Top plate of a round robot base; 2,000 a year, indoors. Datum: base centre, y to the rear, mm.
- Stands on two 16 × 50 posts at (±112, −58), each with two M6 threads 18 apart along y, and on 16 mm posts with M6 at (±110, −196) and (±192, 118).
- Carries the body on four 20 mm posts with M8 at (±120, −92) and (±120, 132): 450 N in all, plus a hand's 100 N down at (411, −217).
- A cover screws down from above with M5 at (±165, −110) and (±70, 180).
- A 60 mm square lidar passes through at (0, −192); M4 screws from below on 74 × 40.
- 60 mm fan underneath at (0, 192), M4 on 50 × 50.
- Computer on top at (−115, 33), M4 threads on 75 × 75.
- Electrics panel underneath, tied by M5 at (±35, 62).
- Cable way 120 × 36 at (0, 135).
- Covers leave a radius of 244.5.

Everything here is a hole in a flat disc, so I laser-cut it from one sheet, 243 mm in radius, which leaves 1.5 mm to the covers.

The thickness comes from the rear body posts. The front ones stand almost on the posts below, but the rear ones are 73 mm from theirs. A quarter of the body's load and about 58 N from the hand give 170 N × 73 mm = 12.4 N m. If only a 60 mm strip with its 9 mm hole carries that, 4 mm of plate sees about 91 MPa, around half of what 5052-H32 bears. Aluminium saves about two thirds of the weight of steel at this thickness and needs no coating.

Four millimetres also holds nearly six turns of an M4 thread, so lidar and fan screw straight into the plate. The cover's M5 screws get pressed-in steel nuts. The computer is screwed from below through clearance holes.

CAD program (build123d, mm):

```python
"""Deck plate."""

from build123d import *

CLEAR = {3: 3.4, 3.5: 4, 4: 4.5, 4.2: 4.6, 5: 5.5, 6: 6.6, 8: 9}  # clearance holes
CLINCH_HOLE = {3: 4.2, 4: 5.4, 5: 6.4, 6: 8.7}
WELLS = [(-165, -110), (165, -110), (-70, 180), (70, 180)]  # the cover's M5 screws
TRUNK_Y, TRUNK_W, TRUNK_L = 135, 36, 120  # cable and air way
CARRIER_X = 146
RAIL_Y = -58
SLIDER_H = 28
RAIL_POST_T = 16
RAIL_POST_PITCH = 18
RAIL_DOWEL_PITCH = 38
RAIL_GROOVE = 2
RAIL_POST_X = CARRIER_X - SLIDER_H + RAIL_GROOVE - RAIL_POST_T / 2
DECK_T = 4
DECK_R = 243
BASE_POSTS = [(-110, -196), (110, -196), (-192, 118), (192, 118)]
SLIT_POSTS = [(x, y) for x in (-120, 120) for y in (-92, 132)]
LIDAR_Y = -192
LIDAR_W = 60
LIDAR_PITCH = (74, 40)
COMPUTER_AT = (-115, 33)
COMPUTER_PITCH = (75, 75)
FAN_AT = (0, 192)
FAN_W = 60
FAN_PITCH = 50
RACK_Y = 76
RACK_TAB_SCREWS = [(x, RACK_Y - 14) for x in (-35, 35)]


def corners(centre, pitch):
    return [(centre[0] + i * pitch[0] / 2, centre[1] + k * pitch[1] / 2) for i in (-1, 1) for k in (-1, 1)]


def holes(points, d):
    """Round holes in the open sketch."""
    with Locations(*points):
        Circle(d / 2, mode=Mode.SUBTRACT)


RAIL_POST_SCREWS, RAIL_DOWELS = (corners((0, RAIL_Y), (2 * RAIL_POST_X, pitch)) for pitch in (RAIL_POST_PITCH, RAIL_DOWEL_PITCH))
DECK_SCREWS = RAIL_POST_SCREWS + BASE_POSTS
COMPUTER_SCREWS = corners(COMPUTER_AT, COMPUTER_PITCH)
LIDAR_SCREWS, FAN_SCREWS = corners((0, LIDAR_Y), LIDAR_PITCH), corners(FAN_AT, (FAN_PITCH, FAN_PITCH))

with BuildPart() as plate:
    with BuildSketch():
        Circle(DECK_R)
        with Locations((0, TRUNK_Y)):
            SlotOverall(TRUNK_L, TRUNK_W, mode=Mode.SUBTRACT)
        with Locations((0, LIDAR_Y)):
            RectangleRounded(LIDAR_W + 1, LIDAR_W + 1, 3, mode=Mode.SUBTRACT)
        holes([FAN_AT], FAN_W - 6)
        holes(DECK_SCREWS, CLEAR[6])
        holes(SLIT_POSTS, CLEAR[8])
        holes(WELLS, CLINCH_HOLE[5])
        holes(RACK_TAB_SCREWS, CLEAR[5])
        holes(COMPUTER_SCREWS, CLEAR[4])
        holes(FAN_SCREWS + LIDAR_SCREWS, 4)
    extrude(amount=DECK_T)

result = plate.part
```
